Please design the pressure shell of a DN100 butterfly valve, 3,000 a year. Heights are from the pipe's axis; the stem stands square to it.

- Pipes: EN 1092-2 PN16 flanges, 127 mm face to face, each bolted separately.
- Rubber liner, bonded in: 114 mm outside, with a lip 3.5 mm thick and 142 mm across at each face.
- Stem bushes: 16 outside, from -72.5 to -57.5; 20 outside, from 60 to 80; 22 outside, from 145.3 up to its 26 mm flange, which rests at 155.3. An O-ring and back-up ring, 4.7 mm high together, sit under the last.
- A 30 mm bore circlip at 161.5 retains the stem.
- Gearbox: ISO 5211 F07 face at 167, with a 55 mm spigot 2.5 mm high and four M8 bolts from below.

Shell test is 24 bar. It stands outdoors. Our lathe swings 300 mm.

Ductile iron, sand cast on its side round one core, suits a shell with two flanges and a neck. The pad sweeps more than the lathe's 300 mm, so the 114 mm bore stays as cast for the rubber, and faces and pad are milled.

The barrel is 134 mm outside. At 24 bar that gives 2.4 × 57 / 10 = 14 MPa, so the 10 mm wall is there for casting. The flange backs slope 1.1° from the parting plane, and the neck's two 9 mm ribs lie in that plane, so the pattern draws.

The stem bore steps down from 30 through 22, 20.5, 20 and 18.5 to 16 mm. Every step is drilled from the pad in one set-up, and every bush is pressed in from there. The lower boss is blind and needs no seal.

The pad is 90 mm across and 12 thick, with a 55 × 3 mm recess that centres the gearbox and eight 9 mm holes on a 70 mm circle, of which the gearbox uses four. Powder coat covers the outside, with the fits masked.

The model, in build123d:

```python
"""Body."""

from math import copysign, hypot, radians, tan
from build123d import *

FLANGE_D, FLANGE_T, FACE_TO_FACE = 220, 19, 127
RAISED_D, RAISED_H, FLANGE_CHAMFER = 156, 3, 1.5
BOLT_CIRCLE, BOLT_HOLE, BOLT_COUNT = 180, 19, 8
BARREL_D, SEAT_D, LIP_SEAT, SAND_DRAFT, SAND_FILLET = 134, 114, 3.5, 1.1, 3
NECK_D, RIB_W, RIB_SPAN, FLARE_R = 30, 9, 38, 5
FOOT_D, FOOT_END = 32, -92  # blind lower boss
PAD_D, PAD_T, PAD_TOP, PAD_CIRCLE, PAD_HOLE, PAD_HOLES = 90, 12, 167, 70, 9, 8
RECESS_D = 55
RECESS_H = 3
FACE = FACE_TO_FACE / 2
BORE_D = 100
LIP_D = 142
FOOT_BUSH, NECK_BUSH, TOP_BUSH = (14, 16, 15), (18, 20, 20), (18, 22, 12, 26, 2)  # bore, outside, length; flange and its thickness
FOOT_Z, NECK_Z, TOP_Z = -72.5, 60, 155.3  # where the body stops each bush
(TAIL_D, FOOT_BORE), (STEM_D, NECK_BORE), GLAND_D = FOOT_BUSH[:2], NECK_BUSH[:2], TOP_BUSH[1]
NECK_HOLE, NECK_RELIEF, FOOT_LEAD_IN, GLAND_W, GLAND_LEAD_IN, BACKUP_T = 18.5, 20.5, 17, 3.3, 1.5, 1.4
RETAINER_D = 30
CLIP_GROOVE = (31.4, 1.3)
CLIP_Z = 161.5
GLAND_Z = TOP_Z + TOP_BUSH[4] - TOP_BUSH[2] - GLAND_W - BACKUP_T
DIE_DRAFT = 1.5
LEAD_IN = 1
UP = (Align.CENTER, Align.CENTER, Align.MIN)


def rod(d, z0, z1, mode=Mode.ADD):
    with Locations((0, 0, z0)):
        Cylinder(d / 2, z1 - z0, align=UP, mode=mode)


def rounded(corners):
    """A face from its corners: (x, y), or (x, y, radius)."""
    with BuildSketch() as outline:
        Polygon(*[c[:2] for c in corners], align=None)
        for x, y, r in (c for c in corners if len(c) == 3):
            fillet(outline.vertices().sort_by_distance((x, y, 0))[0], r)
    return outline.face()


def turned(corners, axis=Axis.Z, mode=Mode.ADD):
    """Revolves (radius, length) corners about Z or Y."""
    revolve((Plane.XZ if axis == Axis.Z else Plane.XY) * rounded(corners), axis, mode=mode)


def both_ways(half):
    return [(r, -y, *radius) for r, y, *radius in reversed(half)] + half


def on_circle(sketch, r):
    """The corners at which something meets a sketch's circle."""
    return [v for v in sketch.vertices() if abs(hypot(v.X, v.Y) - r) < 0.01 and abs(v.Y) > 0.01]


def drilled(d, depth, point=140):
    """A blind hole down from z = 0, to be subtracted."""
    with BuildPart() as hole:
        turned([(0, 0), (d / 2, 0), (d / 2, -depth), (0, -depth - d / 2 / tan(radians(point / 2)))])
    return hole.part


def slope(height, angle=DIE_DRAFT):
    return height * tan(radians(angle))


def seat(d, far, mouth, lead_in=LEAD_IN):
    """A bore with a 30 degree lead-in for its seal."""
    turned([(0, far), (d / 2, far), (d / 2, mouth + copysign(lead_in, far - mouth)), (d / 2 + slope(lead_in, 30), mouth), (0, mouth)], mode=Mode.SUBTRACT)


def sharp_edges(part):
    normals = {}
    for face in part.faces():
        for edge in face.edges():
            normals.setdefault(edge, []).append(face.normal_at(edge.center()))
    return ShapeList(edge for edge, n in normals.items() if n[0].dot(n[-1]) < 0.99)


def body_casting():
    """Flanges, barrel, ribbed neck, pad and lower boss; the mould parts at x = 0."""
    r, back, under, flare = FLANGE_D / 2, FACE - FLANGE_T, PAD_TOP - PAD_T, NECK_D / 2 + FLARE_R
    ridge = back - slope(r, SAND_DRAFT)
    at_radius = lambda radius, y: lambda e: all(abs(hypot(p.X, p.Z) - radius) < 0.01 and abs(p.Y) < y for p in e.positions([0, 0.5, 1]))
    with BuildPart() as casting:
        turned(both_ways([(r, FACE - RAISED_H), (RAISED_D / 2, FACE - RAISED_H), (RAISED_D / 2, FACE), (0, FACE)]), Axis.Y)
        with BuildSketch():  # the room between the flanges
            Polygon(*both_ways([(r + 1, back), (0, ridge), (-r - 1, back)]), align=None)
        extrude(amount=r + 1, both=True, mode=Mode.SUBTRACT)
        Cylinder(BARREL_D / 2, 2 * back + 2, rotation=(90, 0, 0))
        fillet(sharp_edges(casting.part).filter_by(at_radius(BARREL_D / 2, back)), 2 * SAND_FILLET)
        fillet(sharp_edges(casting.part).filter_by(at_radius(r, back + 1)), 2)
        with BuildSketch() as neck:
            Circle(NECK_D / 2)
            RectangleRounded(RIB_W, RIB_SPAN, 2)
            fillet(on_circle(neck, NECK_D / 2), SAND_FILLET + 0.4)
        extrude(amount=under)
        turned([(0, 0), (0, FOOT_END), (FOOT_D / 2, FOOT_END + 4, 6), (FOOT_D / 2, 0)])
        fillet(sharp_edges(casting.part).filter_by(at_radius(BARREL_D / 2, RIB_SPAN)), SAND_FILLET)
        turned([(0, under - 15), (NECK_D / 2, under - 15), (NECK_D / 2, under - 6, FLARE_R - 1), (flare, under - 3), (flare, under), (PAD_D / 2, under), (PAD_D / 2, PAD_TOP), (0, PAD_TOP)])
    return casting.part


def lined_profile():
    """Half of the face that the liner is bonded to: the cored bore and the recess for the lip."""
    floor, c = FACE - LIP_SEAT, FLANGE_CHAMFER
    return [(SEAT_D / 2, floor - c), (SEAT_D / 2 + c, floor), (LIP_D / 2, floor), (LIP_D / 2, FACE)]


def foot_lead_in(mode=Mode.ADD):
    """The countersink above the foot bush; the liner's rubber fills it."""
    r, z, bush = FOOT_LEAD_IN / 2, -SEAT_D / 2, FOOT_Z + FOOT_BUSH[2]
    turned([(0, z + 1), (r + 1, z + 1), (r + bush - z, bush), (0, bush)], mode=mode)


def stem_holes():
    """Diameter and lower end of each step of the stem's bore; all are drilled, and all bushes are pressed, from the pad."""
    return [(GLAND_D, GLAND_Z), (NECK_RELIEF, NECK_Z + NECK_BUSH[2] + 1), (NECK_BORE, NECK_Z), (NECK_HOLE, BORE_D / 2), (FOOT_BORE, FOOT_Z)]


c = FLANGE_CHAMFER
with BuildPart() as body:
    add(body_casting())
    turned(both_ways([*lined_profile(), (0, FACE)]), Axis.Y, mode=Mode.SUBTRACT)
    circles = body.edges().filter_by(GeomType.CIRCLE)
    chamfer(circles.filter_by(lambda e: (round(2 * e.radius), round(abs(e.arc_center.Y), 1)) in ((FLANGE_D, FACE - RAISED_H), (RAISED_D, FACE))), c)
    with BuildSketch(Plane.XZ):
        with PolarLocations(BOLT_CIRCLE / 2, BOLT_COUNT, 180 / BOLT_COUNT):
            Circle(BOLT_HOLE / 2)
    extrude(amount=FACE, both=True, mode=Mode.SUBTRACT)
    with PolarLocations(PAD_CIRCLE / 2, PAD_HOLES):
        rod(PAD_HOLE, PAD_TOP - PAD_T, PAD_TOP, Mode.SUBTRACT)
    rod(RECESS_D, PAD_TOP - RECESS_H, PAD_TOP, Mode.SUBTRACT)
    rod(RETAINER_D, TOP_Z, PAD_TOP, Mode.SUBTRACT)
    rod(CLIP_GROOVE[0], CLIP_Z - CLIP_GROOVE[1] / 2, CLIP_Z + CLIP_GROOVE[1] / 2, Mode.SUBTRACT)
    for d, end in stem_holes():
        add(Pos(0, 0, TOP_Z) * drilled(d, TOP_Z - end, 118), mode=Mode.SUBTRACT)
    seat(GLAND_D, GLAND_Z, TOP_Z, GLAND_LEAD_IN)
    foot_lead_in(Mode.SUBTRACT)

result = body.part
```
